A cold plate with power modules, about 1.7 kg together, stands above the floor of an inverter cabinet. We need the pieces that hold it there.

From the floor's upper face, which is the datum, to the plate's underside is 25 mm. At each of four places an M5 screw comes up through the 1.2 mm steel floor, passes the piece and enters a blind thread in the plate. Tightening may pull up to 4 kN. The plate must sit level and must not settle later, since bus bars are bolted across its modules and the capacitors beside it. The air is dry and warm. Yearly need: 4,000.

The screw's pull matters here, not the weight: 1.7 kg on four pieces is about 4 N each, against 4 kN from tightening.

A plain round sleeve does the job, 12 mm across and 25 mm long with a 5.5 mm hole. After 0.4 mm chamfers each end still bears on 67 mm², so the clamping stress is 60 MPa. Aluminium 6061-T6 yields at about 275 MPa and won't creep under that at cabinet temperature, as a plastic sleeve could.

It is drilled and parted off from 12 mm bar, so the outside needs no cut. Parting alone leaves the length uncertain, so the piece is faced to length afterwards, which keeps the plate level. The chamfers take off the burrs that would hold an end away from its seat. It needs no coating.

The part in CadQuery (millimetres):

```python
"""Plate spacer."""

import cadquery as cq

CHAMFER = 0.4
CLEAR = {3: 3.4, 4: 4.5, 5: 5.5, 6: 6.6, 8: 9}
SPACER_D = 12
SPACER_H = 25

result = (
    cq.Workplane("XY")
    .circle(SPACER_D / 2)
    .circle(CLEAR[5] / 2)
    .extrude(SPACER_H)
    .edges("%CIRCLE")
    .chamfer(CHAMFER)
)
```
